Design the nut that drives two ferrules onto a 12.7 mm tube, 12.83 at most. The datum is the rear tip of the back ferrule, with the nut finger tight.

That ferrule's rear face slopes 15° off square, from 13.3 mm out to a 15.6 mm rim that ends 1.2 mm ahead. The nut must keep this ring in line. The front ferrule, also 15.6 mm, begins 2.6 mm ahead, and its rim may swell. The body's end is 7.7 mm ahead, with a 3/4-20 UNEF male thread; its hexagon is 19.3 mm ahead. The tube stops 20.4 mm ahead and must measure 22.9 mm from the nut's outer end.

Fitters turn it 1 1/4 turns past finger tight with an inch spanner, and a little further at each remake. That takes 60 N·m, or 16 to 21 kN of thrust. No grease, 315 °C, 10,000 a year.

Thrust decides the material. The drive shoulder bears on a ring from 13.3 to 15.6 mm, about 52 mm², so it sees 300 to 400 MPa. That calls for strain-hardened 316 bar with at least 515 MPa yield.

The nut is turned from 7/8 in (22.2 mm) hexagon, which leaves 1.6 mm outside the thread; 13/16 in would leave 0.8 mm.

The tube's 22.9 mm puts the outer end 2.5 mm behind the shoulder. The shoulder slopes 15° to match the ferrule, and a 15.8 mm pocket holds its rim within 0.1 mm of the axis. A 30° funnel opens forward from the pocket to 17.8 mm, guiding the ring in and giving the front ferrule room to swell.

Overall length is 17.5 mm, with thread for 10.8 mm. After 1.59 mm of travel the body reaches 8.9 mm in, so at least one turn of full thread remains for remakes. Silver inside prevents galling.

The model, in CadQuery:

```python
"""Tube nut, along z from its open front end (z = 0) to its outer end.

The back ferrule's rear tip, finger tight, is at z = 14.95; ahead of it is toward z = 0.
"""

from math import cos, radians, tan
import cadquery as cq

EDGE = 0.2  # broken edges
NUT_BEVEL, COLLAR_EDGE, MOUTH_CHAMFER = 30, 0.5, 0.3  # degrees, radius, chamfer
TUBE_THREAD = 19.05
TUBE_BORE = 12.9  # in socket, ferrules and nut: ASTM A269 tube is 12.83 at most
DRIVE_ANGLE = 15  # back ferrule against the nut's shoulder
CAP_AF, CAP_L, CAP_HEX_L, CAP_COLLAR_D = 22.2, 17.5, 14.8, 21.6
CAP_WALL = 2.5
CAP_THREAD_L = 10.8  # full thread for 1 1/4 turns (1.59) past finger tight, and a turn more for remakes
CAP_CORE_D, CAP_CORE_L = 17.8, 11.8
CAP_POCKET_D = 15.8  # keeps the back ferrule in line with the tube
FUNNEL_ANGLE = 30  # leads it into the pocket, and leaves the front ferrule's rim room to lift


def taper(large_d, small_d, angle):
    """Length of a cone between two diameters, at an angle to the axis."""
    return (large_d - small_d) / 2 / tan(radians(angle))


def corners(af):
    return af / cos(radians(30))


CAP_FLOOR = CAP_L - CAP_WALL
FUNNEL_L = taper(CAP_CORE_D, CAP_POCKET_D, FUNNEL_ANGLE)


def hexagon(af, length, face_d, bevel):
    """A length of hexagon bar, both ends bevelled outward from face_d."""
    drop = taper(corners(af) + 1, face_d, 90 - bevel)
    r = (corners(af) + 1) / 2
    envelope = (
        cq.Workplane("XZ")
        .polyline([(0, 0), (face_d / 2, 0), (r, drop), (r, length - drop), (face_d / 2, length), (0, length)])
        .close()
        .revolve(360, (0, 0), (0, 1))
    )
    bar = cq.Workplane("XY").polygon(6, corners(af)).extrude(length).rotate((0, 0, 0), (0, 0, 1), 30)
    return bar.intersect(envelope)


slope = taper(CAP_POCKET_D, TUBE_BORE, 90 - DRIVE_ANGLE)
bore = (
    cq.Workplane("XZ")
    .polyline([
        (0, 0),
        (TUBE_THREAD / 2 + MOUTH_CHAMFER, 0),
        (TUBE_THREAD / 2, MOUTH_CHAMFER),
        (TUBE_THREAD / 2, CAP_THREAD_L),
        (CAP_CORE_D / 2, CAP_THREAD_L),
        (CAP_CORE_D / 2, CAP_CORE_L),
        (CAP_POCKET_D / 2, CAP_CORE_L + FUNNEL_L),
        (CAP_POCKET_D / 2, CAP_FLOOR - slope),
        (TUBE_BORE / 2, CAP_FLOOR),
        (TUBE_BORE / 2, CAP_L - EDGE),
        (TUBE_BORE / 2 + EDGE, CAP_L),
        (0, CAP_L),
    ])
    .close()
    .revolve(360, (0, 0), (0, 1))
)

collar = (
    cq.Workplane("XY", origin=(0, 0, CAP_HEX_L))
    .circle(CAP_COLLAR_D / 2)
    .extrude(CAP_L - CAP_HEX_L)
    .faces(">Z")
    .edges()
    .fillet(COLLAR_EDGE)
)

result = hexagon(CAP_AF, CAP_HEX_L, CAP_COLLAR_D, NUT_BEVEL).union(collar).cut(bore)
```
